Please design the floor and low side walls of a drive tray. Datum, mm: x centreline, y back of the front cage, z underside.

- Drive: 101.6 wide, 7 N, base at z 0.85 on a 0.25 film. 6-32 screws both sides at z 7.2, y 19.4, 33.9, 121, 135.5; on the right their cones are still 5.0 wide at the wall. M3 screws, right only: z 3.85, y 58.9, 73.4, 135.5, 150.
- Rails: against the walls at x ±51.6. Rivets, 2 mm, flush inside: left z 7.2, y 42.8, 112; right z 5.7, y 27, 143.
- Left rail: its foot fills y 0 to 3 above z 6. Its light-pipe grooves, z 10.8 to 16.8, need covering at intervals.
- Right rail: leaves room to z 10.9, and 9.0 behind y 139.
- Cage: its bottom flange rests at z 0.6 ahead of y 0 and gets joined there.

Cooling air needs openings. Limit 75 g; 300,000 a year.

Galvanised steel, 0.6 thick, from a progressive die: it earths the drive without paint and suits the volume. The walls stand 102.0 apart inside, 0.2 mm clear of the drive on each side, with an inner bend radius of 0.5.

The walls are 10.7 high and the right one drops to 8.8 at the rear, under the rail's step. The left wall stays at 5.6 beside the rail's foot. Five fingers, 6 wide, rise from it to z 17.6 and shut the pipes into their grooves.

The 6-32 holes are 4.3 on the left and 5.2 on the right, where the cone comes through. The rivet holes are countersunk inside, so that the tails end flush.

Slots 2.7 wide and eight windows of 26.3 x 17 take about 31 g out of the floor and leave some 64 g. A tongue, 80 wide, runs 12 mm under the cage for the joint. With the tab at the rear, it also hangs the pan between the strip's two carriers.

The part in FreeCAD (millimetres):

```python
"""Pan."""

import math

import FreeCAD as App
import Part
from FreeCAD import Vector

SHEET, BEND_R, FILM_T = 0.6, 0.5, 0.25
BEND = BEND_R + SHEET
INSIDE = 51  # half the room for a drive 101.6 wide (SFF-8301)
WALL_X, WALL_H, WALL_LOW = INSIDE + SHEET, 10.7, 8.8
FLOOR_X = WALL_X - BEND
WALL_FRONT, WALL_STEP, REAR_LEFT, REAR_RIGHT = 0.2, 139, 154.5, 155.6
TAB_LEFT, TAB_RIGHT, TAB_END = -42.8, -3.4, 160
TONGUE_X, TONGUE_END = 40, -12  # lap under the cage
FINGERS, FINGER_W, FINGER_TOP = range(12, 150, 34), 6, 17.6  # of the left wall: they shut the light pipes into their grooves
FILM_RIM = 0.25
SLOT_W, SLOT_PITCH, SLOT_X, SLOT_REAR, SLOT_STEP, SLOT_WEB = 3.2, 6, -38, 152, 14.9, 2.6
STAGGER = [[(0, 1), (1, 4), (4, 6)], [(0, 3), (3, 6)], [(0, 2), (2, 6)], [(0, 3), (3, 6)]]  # slots from step to step
COLUMNS = (STAGGER * 2)[:6] + [[(0, 1), (3, 4), (5, 6)]] * 2 + (STAGGER * 2)[:7]
SLOTS = [(SLOT_X + i * SLOT_PITCH, SLOT_REAR - ((a + b) * SLOT_STEP - SLOT_WEB) / 2, (b - a) * SLOT_STEP - SLOT_WEB)
         for i, column in enumerate(COLUMNS) for a, b in column]
WINDOW, WINDOW_AT, WINDOW_PITCH = (26.8, 17.5, 1.2), (3.5, 34), (30.3, 21.1)
WINDOWS = [(WINDOW_AT[0] + i * WINDOW_PITCH[0], WINDOW_AT[1] + j * WINDOW_PITCH[1])
           for i in (-1, 0, 1) for j in (-1, 0, 1) if (i, j) != (0, 1)]
ROUND_D, ROUNDS = 5, [(1, 84.5), (1, 129.3)]
DRIVE_END, INTERPOSER, DRIVE_Z = 164, 14.5, SHEET + FILM_T
SMALL_D = 4
WALL_HOLE = {-1: 4.3, 1: 5.2}  # the right rail is so thin that the head's cone reaches into the pan's wall
HOLE_Z = DRIVE_Z + 6.35
DRIVE_HOLES = [(DRIVE_END - shift - 28.5 - span, HOLE_Z) for shift in (0, INTERPOSER) for span in (0, 101.6)]
SMALL_HOLES = [(DRIVE_END - shift - end, DRIVE_Z + 3) for shift in (0, INTERPOSER) for end in (14, 90.6)]
RAIL_PLAY = 0.2
RIVETS = {-1: [(42.8, HOLE_Z), (112, HOLE_Z)], 1: [(27, 5.7), (143, 5.7)]}
RIVET_HOLE = 2.1
RIVET_TAIL = 2.9
FOOT_T = 2.2
FOOT_R = 0.8
FOOT_LOW = {-1: 6, 1: 11}

X, Y, Z = Vector(1, 0, 0), Vector(0, 1, 0), Vector(0, 0, 1)


def rounded(corners, u_dir=X, v_dir=Y):
    """A face through corners (u, v) or (u, v, radius)."""
    points = [u_dir * c[0] + v_dir * c[1] for c in corners]
    ends, arcs = [], []
    for i, (point, corner) in enumerate(zip(points, corners)):
        if len(corner) == 2:
            ends.append((point, point))
            arcs.append(None)
            continue
        radius = corner[2]
        back = (points[i - 1] - point).normalize()
        ahead = (points[(i + 1) % len(points)] - point).normalize()
        half = back.getAngle(ahead) / 2
        reach = radius / math.tan(half)
        start, end = point + back * reach, point + ahead * reach
        middle = point + (back + ahead).normalize() * (radius / math.sin(half) - radius)
        ends.append((start, end))
        arcs.append(Part.Arc(start, middle, end).toShape())
    edges = []
    for i, arc in enumerate(arcs):
        edges.append(Part.LineSegment(ends[i - 1][1], ends[i][0]).toShape())
        if arc:
            edges.append(arc)
    return Part.Face(Part.Wire(edges))


def flange(side, outline):
    """Sheet that is bent up along y, with its outer face at WALL_X on the given side; outline is (y, height)."""
    profile = [(BEND + 1, 0), (0, 0, BEND), (0, 20), (SHEET, 20), (SHEET, SHEET, BEND_R), (BEND + 1, SHEET)]
    sheet = rounded([(side * (WALL_X - u), *rest) for u, *rest in profile], X, Z).extrude(Y * 200)
    blank = rounded(outline, Y, Z).translated(X * (side * FLOOR_X)).extrude(X * (side * BEND))
    return sheet.common(blank)


def slot(x, y, length, width):
    """A face with round ends, long in y."""
    r = width / 2
    h = length / 2 - r
    a, b = Vector(x + r, y - h, 0), Vector(x + r, y + h, 0)
    c, d = Vector(x - r, y + h, 0), Vector(x - r, y - h, 0)
    return Part.Face(Part.Wire([
        Part.LineSegment(a, b).toShape(),
        Part.Arc(b, Vector(x, y + h + r, 0), c).toShape(),
        Part.LineSegment(c, d).toShape(),
        Part.Arc(d, Vector(x, y - h - r, 0), a).toShape(),
    ]))


def vents(rim=0):
    """The film's openings, or with a rim the pan's."""
    holes = [slot(x, y, length - 2 * rim, SLOT_W - 2 * rim).extrude(Z * SHEET) for x, y, length in SLOTS]
    holes += [Part.makeCylinder(ROUND_D / 2 - rim, SHEET, Vector(x, y, 0)) for x, y in ROUNDS]
    w, h, r = WINDOW[0] / 2 - rim, WINDOW[1] / 2 - rim, WINDOW[2] - rim
    window = rounded([(-w, -h, r), (w, -h, r), (w, h, r), (-w, h, r)]).extrude(Z * SHEET)
    windows = [window.translated(Vector(x, y, 0)) for x, y in WINDOWS]
    return holes, windows


# The floor's rear edge with its tab, from right to left.
REAR_EDGE = [(FLOOR_X, REAR_RIGHT), (TAB_RIGHT, REAR_RIGHT, 1), (TAB_RIGHT, TAB_END, 1.5),
             (TAB_LEFT, TAB_END, 1.5), (TAB_LEFT, REAR_LEFT, 1), (-FLOOR_X, REAR_LEFT)]
TONGUE = [(-TONGUE_X, WALL_FRONT, 1), (-TONGUE_X, TONGUE_END, 2), (TONGUE_X, TONGUE_END, 2), (TONGUE_X, WALL_FRONT, 1)]
FOOT_ROOM = (FOOT_T + FOOT_R + RAIL_PLAY, FOOT_LOW[-1] - 2 * RAIL_PLAY)
WALLS = {-1: [(WALL_FRONT, 0), (WALL_FRONT, FOOT_ROOM[1], 0.5), (*FOOT_ROOM, 0.5), (FOOT_ROOM[0], WALL_H, 0.5),
              *((y + way * FINGER_W / 2, z, 1) for y in FINGERS for way, z in ((-1, WALL_H), (-1, FINGER_TOP), (1, FINGER_TOP), (1, WALL_H))),
              (REAR_LEFT, WALL_H, 0.5), (REAR_LEFT, 0)],
         1: [(WALL_FRONT, 0), (WALL_FRONT, WALL_H, 0.5), (WALL_STEP - 1, WALL_H, 0.5), (WALL_STEP, WALL_LOW, 0.5),
             (REAR_RIGHT, WALL_LOW, 0.5), (REAR_RIGHT, 0)]}


def on_side(side, places):
    """Places (y, z) on the inner face of the part's wall on the given side."""
    return [Vector(side * INSIDE, y, z) for y, z in places]


pan = rounded([(-FLOOR_X, WALL_FRONT), *TONGUE, (FLOOR_X, WALL_FRONT), *REAR_EDGE]).extrude(Z * SHEET)
for openings in vents(FILM_RIM):
    pan = pan.cut(openings)
for side, outline in WALLS.items():
    pan = pan.fuse(flange(side, outline))
    outward = X * side
    pan = pan.cut([Part.makeCylinder(WALL_HOLE[side] / 2, SHEET, place, outward) for place in on_side(side, DRIVE_HOLES)])
    for place in on_side(side, RIVETS[side]):
        pan = pan.cut(Part.makeCylinder(RIVET_HOLE / 2, SHEET, place, outward))
        pan = pan.cut(Part.makeCone(RIVET_TAIL / 2, RIVET_HOLE / 2, (RIVET_TAIL - RIVET_HOLE) / 2, place, outward))
pan = pan.cut([Part.makeCylinder(SMALL_D / 2, SHEET, place, X) for place in on_side(1, SMALL_HOLES)])

result = pan.removeSplitter()
Part.show(result)
```
